In a 10:1 planetary robot joint, this fixed internal gear also ties the output bearing to the motor. Heights are from the unit's rear face.

- Three planets: module 0.4, 20°, 48 teeth, shift -0.4, centres 12 mm from the axis, z 31.45 to 35.45. Backlash 0.05 mm; planet teeth are already thinned by 0.025 mm.
- Output bearing: 44 mm outside, rear face at z 36, running on into a front ring that lies on this gear at z 39.5.
- Motor bulkhead: seat at z 30, pilot 43.99 mm up to z 31.1.
- M2 screws pass through on a 47.5 mm circle at 30, 150 and 270°. A 2 mm dowel passes 23.6 mm from the axis at 240°.
- Housing: bore 50.6 mm, held by M2 screws into this gear at z 37.5, at 60, 180 and 300°.
- Peak: 97 N on the teeth at each planet; 7 N m into the front ring.
- Greased. 3,000 a year.

Planets of 48 teeth on a 12 mm orbit fix the ring at 108 teeth. Its concave flanks wrap the planets', so 97 N over 4 mm gives only about 400 MPa of contact pressure. Tempered 42CrMo4 takes that without hardening, and the bores stay as turned.

The teeth run from z 31.2 to 36. In front of and behind them the bore opens to 44.01 mm, just wider than the tooth roots at 43.88 mm, so a broach passes straight through. The same step makes the tooth ends the bearing's shoulder. The front bore takes 3.5 mm of the bearing, and the rear one fits the bulkhead's pilot. Bearing seat and tooth tips are bored in one clamping, so carrier and teeth share an axis.

Outside is 50.55 mm, a sliding fit in the housing. The 3.3 mm wall holds the screw holes, the dowel hole of 2.02 mm and the three radial threads. A 0.2 mm chamfer at the front leads the planets in.

The part in CadQuery (millimetres):

```python
"""Ring gear. The gear case: it centres carrier and motor on its own teeth, whose turned ends are the main bearing's shoulder."""

import math
import cadquery as cq

LEAD_IN = 0.3
EDGE = 0.15
GEAR_PLAY = 0.05
M2 = 2
M2_CLEAR = 2.2
RADIAL_SCREW_L = 4
BOLT_R = 47.5 / 2
FACE_SCREW_ANGLE = 30
RADIAL_SCREW_ANGLE = 60
RADIAL_SCREW_Z = 37.5
DOWEL_R = 23.6
DOWEL_ANGLE = 240
DOWEL_SLIP_D = 2.02
M2_MOUTH_D = 2.4
MAIN_BEARING = (35, 44, 5, 37.7, 41.4)  # 6707
SEAT_PLAY = 0.01
MAIN_SEAT = MAIN_BEARING[1] + SEAT_PLAY
MODULE, PRESSURE_ANGLE, SHIFT = 0.4, 20, 0.4
RING_TEETH = 108
THINNING = 0.025  # off each tooth: 0.05 of backlash in each mesh, 0.07 of radial room, 17 arcmin at the output with the bearings' play
RING_TIP_R, RING_ROOT_R = 21.15, MODULE * (RING_TEETH / 2 + 1.25 - SHIFT)
GEAR_Z, GEAR_TOP = 31.2, 36
CASE_Z, CASE_TOP = 30, 39.5  # the ring gear runs on past its teeth: in front it seats the main bearing, behind the bulkhead's pilot
RING_LEAD = 0.2
GEAR_BORE = 50.6


def polar(radius, angle):
    return radius * math.cos(math.radians(angle)), radius * math.sin(math.radians(angle))


def circle_of(radius, count, start=0):
    return [polar(radius, start + 360 * k / count) for k in range(count)]


def broken(corners):
    """The (r, z) points of a turned outline; a corner given as (r, z, c) is chamfered by c."""
    points = []
    for k, (r, z, *chamfered) in enumerate(corners):
        if not chamfered:
            points.append((r, z))
            continue
        for other in (corners[k - 1], corners[(k + 1) % len(corners)]):
            share = chamfered[0] / math.dist((r, z), other[:2])
            points.append((r + (other[0] - r) * share, z + (other[1] - z) * share))
    return points


def turned(outline):
    """The half section of a turned piece, to revolve about z."""
    return cq.Workplane("XZ").polyline(outline).close()


def radial_plane(angle, radius):
    """At a radial screw, looking outward."""
    return cq.Plane(origin=(*polar(radius, angle), RADIAL_SCREW_Z), xDir=(0, 0, 1), normal=(*polar(1, angle), 0))


def flank(teeth, shift, thinning, inner, outer, count=5):
    """(radius, half angle of the tooth) up an involute flank."""
    alpha, pitch_r = math.radians(PRESSURE_ANGLE), MODULE * teeth / 2
    base_r = pitch_r * math.cos(alpha)
    at_base = (MODULE * (math.pi / 2 + 2 * shift * math.tan(alpha)) - thinning) / (2 * pitch_r) + math.tan(alpha) - alpha
    first, last = (math.sqrt(max(r / base_r, 1) ** 2 - 1) for r in (inner, outer))
    rolls = [first + (last - first) * k / (count - 1) for k in range(count)]
    return [(base_r * math.hypot(1, t), math.degrees(at_base - t + math.atan(t))) for t in rolls]


def tooth_gap(side, floor_r):
    """One gap about +x; side is its flank as (radius, half angle), from the floor to the mouth."""
    left = [polar(r, half) for r, half in side]
    right = [polar(r, -half) for r, half in reversed(side)]
    return (
        cq.Workplane("XY", origin=(0, 0, GEAR_Z))
        .moveTo(*left[0])
        .spline(left[1:], includeCurrent=True)
        .threePointArc((side[-1][0], 0), right[0])
        .spline(right[1:], includeCurrent=True)
        .threePointArc((floor_r, 0), left[0])
        .close()
    )


RADIAL_ANGLES = [RADIAL_SCREW_ANGLE + 120 * k for k in range(3)]
FACE_SCREWS = circle_of(BOLT_R, 3, FACE_SCREW_ANGLE)
DOWEL_AT = polar(DOWEL_R, DOWEL_ANGLE)
RING_GEAR_D = GEAR_BORE - GEAR_PLAY
RING_GEAR_OUTLINE = broken([
    (MAIN_SEAT / 2, CASE_Z, LEAD_IN), (RING_GEAR_D / 2, CASE_Z, LEAD_IN), (RING_GEAR_D / 2, CASE_TOP, EDGE), (MAIN_SEAT / 2, CASE_TOP, LEAD_IN),
    (MAIN_SEAT / 2, GEAR_TOP), (RING_TIP_R, GEAR_TOP, RING_LEAD), (RING_TIP_R, GEAR_Z), (MAIN_SEAT / 2, GEAR_Z)])
RING_GAP_ANGLE = 180 / RING_TEETH  # a tooth, not a gap, lies under each hole

gear = (
    turned(RING_GEAR_OUTLINE)
    .revolve(360, (0, 0, 0), (0, 1, 0))
    .copyWorkplane(cq.Workplane("XY", origin=(0, 0, CASE_TOP)))
    .pushPoints(FACE_SCREWS)
    .hole(M2_CLEAR)
    .pushPoints([DOWEL_AT])
    .cskHole(DOWEL_SLIP_D, M2_MOUTH_D, 90)
)
for angle in RADIAL_ANGLES:
    gear = (
        gear.copyWorkplane(cq.Workplane(radial_plane(angle, RING_GEAR_D / 2)))
        .pushPoints([(0, 0)])
        .cskHole(M2, M2_MOUTH_D, 90, depth=RADIAL_SCREW_L)
    )

side = flank(RING_TEETH, -SHIFT, -THINNING, RING_TIP_R - MODULE / 20, RING_ROOT_R)[::-1]
gap = tooth_gap(side, RING_ROOT_R).extrude(GEAR_TOP - GEAR_Z).val()
gaps = [gap.rotate((0, 0, 0), (0, 0, 1), RING_GAP_ANGLE + 360 * k / RING_TEETH) for k in range(RING_TEETH)]

result = gear.cut(cq.Workplane(obj=cq.Compound.makeCompound(gaps)))
```
